A stepper stands on the moving platform of a delta robot and drives a spindle below it. This part carries the motor and centres it over the spindle. Heights run up from the platform's top face.

- Platform: bearing bore 24 mm, with the outer ring's top at −2 mm, to be kept from rising: when the platform accelerates downward at 5 g, the 500 g payload pushes it up with 20 N. Four M2.5 threads on a 38 mm circle, in line with the motor's sides.
- Spindle: 15 mm across, turning, top at +0.8 mm. Its circlip turns with it from −2 to −1 mm, and the lugs sweep a 21.5 mm circle.
- Motor: 28 mm square, 136 g. Pilot 22 × 2 mm; four M2.5 threads, 3.5 mm deep, on a 23 mm square. Its shaft is 12 mm long and must reach down to at least −5.2 mm. Its socket stands out 2 mm from the middle of one side, and the cable leaves straight outward.
- Acceleration 5 g, torque 0.07 N m.
- The motor must come off together with this part from above. Low mass.
- 100 a year.

Centring decides the shape, so the spigot that fits the platform and the bore that takes the motor's pilot are turned in one chucking. The spigot is 23.96 mm across and 2 mm long. It enters the bearing's own bore and ends at the outer ring, which it keeps down.

The disc is 46 mm across and 3.5 mm thick. The motor's pilot then ends 1.5 mm above the platform and clears the turning spindle by 0.7 mm; below 2.8 mm thickness they would touch. The 22 mm bore leaves 0.25 mm all round the spindle's circlip. The shaft reaches −8.5 mm, well past what the drive needs.

The motor's four screws go in from below and the platform's four from above, all countersunk, so that the disc lies flat on both sides. The outer heads sit just outside the motor's 28 mm body, and a key reaches them with the motor in place, once its cable is unplugged: that runs over one of them. 6061 is ample here: at 5 g downward, of which their weight takes off 1 g, the motor pulls with 0.136 × 40 = 5.4 N and the payload pushes on the spigot with 0.5 × 40 = 20 N, together 25.4 N, or 6.4 N on each of the platform's screws.

The part in CadQuery (millimetres):

```python
"""Motor mount."""

import math
import cadquery as cq


def polar(radius, degrees):
    return (radius * math.cos(math.radians(degrees)), radius * math.sin(math.radians(degrees)))


def ring(diameter, count, first=0):
    return [polar(diameter / 2, first + 360 * k / count) for k in range(count)]


LEAD = 0.5  # lead-in chamfer of seats and spigots
PILOT_PLAY = 0.04  # off the spigot
CLEAR = {2.5: 2.9, 3: 3.4, 4: 4.5, 5: 5.5, 6: 6.6, 8: 9}
SUNK_D = 5.6
PLATFORM_T = 10
TOOL_BEARING = (15, 24, 5)
TOOL_BEARING_AT = -7  # underside of the two bearings, from the middle of the platform's thickness
TOOL_CLIP_AT = TOOL_BEARING_AT + 2 * TOOL_BEARING[2]
MOUNT_D, MOUNT_T = 46, 3.5
MOUNT_SCREWS = ring(38, 4)
STEPPER_PILOT = 22
STEPPER_SCREWS = [(x, y) for x in (-11.5, 11.5) for y in (-11.5, 11.5)]
UP, DOWN = cq.Plane.XY(origin=(0, 0, MOUNT_T)), cq.Plane((0, 0, 0), (1, 0, 0), (0, 0, -1))  # top and underside

MOUNT_SPIGOT_H = PLATFORM_T / 2 - TOOL_CLIP_AT

# centres the motor and holds the bearings down
spigot = (
    cq.Workplane("XY")
    .circle((TOOL_BEARING[1] - PILOT_PLAY) / 2)
    .extrude(-MOUNT_SPIGOT_H)
    .faces("<Z")
    .edges()
    .chamfer(LEAD)
)

mount = (
    cq.Workplane("XY")
    .circle(MOUNT_D / 2)
    .extrude(MOUNT_T)
    .faces(">Z")
    .edges()
    .chamfer(LEAD)
    .union(spigot)
)
mount = (
    mount.copyWorkplane(cq.Workplane(UP))
    .pushPoints([(0, 0)])
    .cskHole(STEPPER_PILOT, STEPPER_PILOT + 2 * LEAD, 90)
)
mount = (
    mount.copyWorkplane(cq.Workplane(UP))
    .pushPoints(MOUNT_SCREWS)
    .cskHole(CLEAR[2.5], SUNK_D, 90)
)
mount = (
    mount.copyWorkplane(cq.Workplane(DOWN))
    .pushPoints(STEPPER_SCREWS)
    .cskHole(CLEAR[2.5], SUNK_D, 90)
)

result = mount
```
